Two neighbouring groups of solar cells must be put in series inside a laminate, with a tap into the junction box behind each group.

- Datum: the first box's centre, level with the cells' front faces. The second box is 369.6 mm along.
- Wires from both sides land in front of the datum plane, from 19.6 to 165.2 mm and from 204.4 to 350 mm. One set delivers 13.3 A to the other.
- In each box a terminal's rear face lies 6.3 mm behind the plane, starting 3.6 mm from the box's centre towards the other box. The opening to it is 12 mm wide. Boxes are fitted after laminating.
- Another pole stands 0.7 mm beyond each box's centre, at 12 V.
- White film fills the 0.66 mm behind the plane. Seen from the front, it must hide the copper between 173 and 196.6 mm.
- Insulation follows behind.
- Yearly need: 1,000,000.

The hard part is the middle: 13.3 A has to cross between the groups while white film closes in front of the copper. I set the ribbon back there by 0.2 mm, which is the thickness of film that covers it.

Thickness follows from that. At 0.4 mm, the bridge leaves 0.66 - 0.2 - 0.4 = 0.06 mm of film behind it; at 0.5 mm it would break through. A width of 8 mm then gives 3.2 mm² and 4.2 A/mm². The joggles slope at 5° over 2.3 mm, so the copper is hardly strained.

Soft copper ribbon from a solder-dipped spool is bent, joggled and cropped in one pass. Both ends stand up so that the boxes can be lowered over them, then fold towards each other onto the terminals with a 6.4 mm lap for solder. Each rises 0.7 mm from its box's centre, 1.4 mm from the other pole. The inside bend radius equals the thickness.

The model, in CadQuery:

```python
"""Long centre ribbon. Puts two groups in series; the white film closes over the front of the bridge between them."""

from math import radians, tan
import cadquery as cq

CELL_W = 182
GAP = 2.8
PITCH_X = CELL_W + GAP
GROUP_PITCH = 2 * PITCH_X
RIBBON_W, RIBBON_T, RIBBON_L = 8, 0.4, 346
LEAD_X, LEAD_END, BEND_R = 0.7, 10, 0.4  # ribbon ends that rise into the boxes and fold towards each other onto the terminals
BRIDGE_L = GROUP_PITCH - RIBBON_L  # between the groups the centre ribbons are joggled back into the white rear film
JOGGLE_H, JOGGLE_ANGLE = 0.2, 5
JOGGLE_RUN = JOGGLE_H / tan(radians(JOGGLE_ANGLE))
LIP = 3
GLASS_T = 3.2
FRONT_T = 0.45
REAR_T = 0.66
SEAL_T = 0.5
BACKSHEET_PLIES = {"primer": 0.025, "PET": 0.3, "PVDF": 0.025}  # from the encapsulant to the weather
BACKSHEET_T = round(sum(BACKSHEET_PLIES.values()), 2)
BOND = 0.02  # drawn each side of the front film, which in truth wets glass and cells without a gap
GLASS_Z = LIP + SEAL_T
FRONT_Z = GLASS_Z + GLASS_T + BOND
CELL_Z = FRONT_Z + FRONT_T + BOND
BACKSHEET_Z = CELL_Z + REAR_T
BACK_Z = BACKSHEET_Z + BACKSHEET_T
BOX_WALL = 2
BED_T = 1
BOX_Z = BACK_Z + BED_T
TERMINAL_T = 0.8
REST = (1.2, 7, 1.5)
TERMINAL_Z = BOX_WALL + REST[2]
TERMINAL_TOP = TERMINAL_Z + TERMINAL_T
FOLD_H = BOX_Z + TERMINAL_TOP + RIBBON_T - CELL_Z


def edges_at(body, points):
    """Edges across the ribbon that pass through the given (x, z) points."""
    return body.edges("|Y").filter(
        lambda e: any((e.Center() - cq.Vector(x, 0, z)).Length < 1e-3 for x, z in points)
    )


foot = PITCH_X - BRIDGE_L / 2
top = foot + JOGGLE_RUN
miter = RIBBON_T / 2 * tan(radians(JOGGLE_ANGLE / 2))  # keeps the sloping part of the joggle at full thickness

# corners on the outside and on the inside of the four bends
outer = [(LEAD_X, FOLD_H), (LEAD_X, 0), (foot + miter, 0), (top - miter, JOGGLE_H + RIBBON_T)]
inner = [(LEAD_X + RIBBON_T, FOLD_H - RIBBON_T), (LEAD_X + RIBBON_T, RIBBON_T), (foot - miter, RIBBON_T),
         (top + miter, JOGGLE_H)]

ribbon = (
    cq.Workplane("XZ")
    .polyline([
        (LEAD_END, FOLD_H), *outer[:3], inner[3], (PITCH_X, JOGGLE_H),
        (PITCH_X, JOGGLE_H + RIBBON_T), outer[3], *inner[2::-1], (LEAD_END, FOLD_H - RIBBON_T),
    ])
    .close()
    .extrude(RIBBON_W / 2, both=True)
)
ribbon = edges_at(ribbon, outer).fillet(BEND_R + RIBBON_T)
ribbon = edges_at(ribbon, inner).fillet(BEND_R)

result = ribbon.mirror("YZ", (PITCH_X, 0, 0), union=True)
```
